- Job: a strong M24 thread near each corner of a 2 t vehicle, for a crane's eye bolt or for a screw-in maintenance strut.
- It sits in a 36 mm hole in a horizontal steel pad, 25 mm thick, whose top is the datum z = 0. The pad is reached from above. An upright side plate stands on one side, its face 34 mm from the hole's axis, and reaches up to z = 25.
- A 5 mm deck plate lies above, its underside at z = 25, with a 30 mm hole on the same axis. The eye bolt's collar is wider than this hole and presses on the deck.
- The eye bolt's thread is 36 mm long, measured from its collar.
- Crane load: 10 kN upward, when two of four points carry everything.
- Strut load: 4.2 kN downward, through a 28 mm shoulder on the boss's top face.
- 160 a year, indoors.

This needs more thread than the pad offers, and solid metal right up to the deck. I turn it from S355 bar, which welds well to the pad.

A 35.5 mm spigot, 12 mm long, centres it in the 36 mm hole. Above it a 46 mm head stands 25 mm high and just meets the deck's underside, so the eye bolt's collar clamps the deck against steel instead of bending it. The M24 thread runs right through, 37 mm; the eye bolt uses 31 of it below the deck.

The head rests on the pad, so strut loads go straight down. The crane's pull goes through the weld round the head: 10 kN on 145 mm of a 3.5 mm throat is 20 MPa. The side plate leaves only 11 mm beside the head, too little for a welding torch, so the boss must be welded to the pad before the pad goes into the frame. It is tapped on the lathe before it is parted off.

The model, in build123d:

```python
"""Lifting boss."""

from functools import cache
from build123d import *

EDGE = 0.5  # lead-in chamfer of turned and bored faces
SHEET = 5
DECK_Z = 430
TOP_Z = DECK_Z - SHEET
LIFT_PAD_Z = 400
CUT = Mode.SUBTRACT
UPWARD = (Align.CENTER, Align.CENTER, Align.MIN)


def outline(*points, mode=Mode.ADD):
    """A polygon in the sketch, drawn either way round."""
    area = sum(a[0] * b[1] - a[1] * b[0] for a, b in zip(points, points[1:] + points[:1]))
    return Polygon(*(points if area > 0 else points[::-1]), align=None, mode=mode)


def bosses(d, z0, z1, points=((0, 0),), mode=Mode.ADD, on=Plane.XY):
    """Cylinders along the plane's z; bores with mode CUT."""
    with Locations(*(on.location * Pos(x, y, min(z0, z1)) for x, y in points)):
        Cylinder(d / 2, abs(z1 - z0), align=UPWARD, mode=mode)


def stepped(steps, inside=False, edge=EDGE):
    """(radius, z) along a turned outside or bore of steps (diameter, from, to), its proud corners chamfered."""
    sign, points = -1 if inside else 1, []
    for k, (d, z0, z1) in enumerate(steps):
        before, after = (not 0 <= n < len(steps) or sign * (d - steps[n][0]) > 2.5 * edge for n in (k - 1, k + 1))
        points += [(d / 2 - sign * edge, z0), (d / 2, z0 + edge)] if before else [(d / 2, z0)]
        points += [(d / 2, z1 - edge), (d / 2 - sign * edge, z1)] if after else [(d / 2, z1)]
    return points


def half_section(points):
    with BuildSketch(Plane.XZ) as sketch:
        outline(*points)
    return sketch.sketch


def turned(outside, bore=None, lead_in=EDGE):
    """Revolves a stepped outside and bore about z."""
    inner = stepped(bore, True, lead_in) if bore else [(0, outside[0][1]), (0, outside[-1][2])]
    revolve(half_section(stepped(outside) + inner[::-1]), Axis.Z)


BOSS = [(35.5, -12, 0), (46, 0, TOP_Z - LIFT_PAD_Z)]


@cache
def make_lifting_boss():
    """Takes an M24 eye bolt, DIN 580, when the vehicle is craned with its saddles off, or a service strut under the raised saddle."""
    with BuildPart() as boss:
        turned(BOSS)
        bosses(24, BOSS[0][1], BOSS[1][2], mode=CUT)
    return boss.part


result = make_lifting_boss()
```
